This piece joins a welded pedestal to the steel beam that lies on it, and gives the beam a flat seat.

Datum: the pedestal's middle, x along the beam.
- Below: two upright plates, 10 thick, inner faces 140 apart, from x = -266 to 1,430. Cross webs 8 thick join them at x = -205, 207, 750 and 1,280. All are welded to this piece, and the welder must reach the inside seams from above.
- Outside the plates, stiffeners reach y = 108 between 67 and 217 mm either side of the middle.
- Above: a beam 250 wide with M12 threads at y = 94 either side, seven a row, from x = -245 at a pitch of 275. The bolts come from below.

The beam tips sideways with up to 3.6 kN m. One a robot, 150 a year.

The seat has to be flat over 1.7 m, yet welding will pull it. I laser-cut it from 12 mm S235 plate, and face it down to 10 after welding. The program draws it as cut and welded, with those 2 mm still on top.

It runs from x = -270 to 1,422 and is 236 wide, so it stands 38 mm outside each upright plate. The bolts go there, where a key can reach them from below. Tipping puts 3.6 / 0.188 = 19 kN on one row, or 2.7 kN a bolt if shared evenly. Each bolt stands only 14 mm from the plate's face, so it bends the flange with just 38 N m. The holes are 13.5 for M12. The bolts' spring washers are 21.1 across and come within 3.5 mm of the upright plate, where a 5 mm fillet would lift them. So the outside fillet is left out for 30 mm at each bolt. Beyond the end bolts only 6 and 2 mm of seam would remain, so there it ends 15 mm short of the bolt's middle. I mark these gaps on the pedestal's welding drawing.

Three windows, 340 x 100 with corners of 30, let the torch reach the inside seams. They lie between the cross webs and leave 20 mm of flange inside each upright plate for the weld.

The part in build123d (millimetres):

```python
"""Top flange, as cut and welded."""

from build123d import *

CLEAR = {3: 3.4, 4: 4.5, 5: 5.5, 6: 6.6, 8: 9, 10: 11, 12: 13.5}
FLANGE_T = 10
FACING = 2  # on top, milled off after welding
FLANGE_X = (-270, 1422)
FLANGE_W = 236
BOLT_X = [-245 + 275 * k for k in range(7)]
BOLT_Y = 94  # the outside fillet stops 15 short of each bolt's middle, to clear its washer
BEAM_BOLTS = [(x, y) for x in BOLT_X for y in (-BOLT_Y, BOLT_Y)]


def outline(*corners):
    """A face through corners (x, y) or (x, y, radius)."""
    points = [c[:2] for c in corners]
    clockwise = sum(a[0] * b[1] - b[0] * a[1] for a, b in zip(points, points[1:] + points[:1])) < 0
    with BuildSketch() as face:
        Polygon(*(points[::-1] if clockwise else points), align=None)
        for x, y, radius in (c for c in corners if len(c) == 3):
            fillet(face.vertices().sort_by_distance((x, y, 0))[0], radius)
    return face.sketch


def span(x0, x1, y0, y1, r=None):
    return outline(*[(x, y, r) if r else (x, y) for x, y in ((x0, y0), (x1, y0), (x1, y1), (x0, y1))])


with BuildPart() as flange:
    with BuildSketch():
        add(span(*FLANGE_X, -FLANGE_W / 2, FLANGE_W / 2, 3))
        with Locations(*BEAM_BOLTS):
            Circle(CLEAR[12] / 2, mode=Mode.SUBTRACT)
        with Locations((0, 0), (480, 0), (1015, 0)):  # windows for the torch
            RectangleRounded(340, 100, 30, mode=Mode.SUBTRACT)
    extrude(amount=FLANGE_T + FACING)

result = flange.part
```
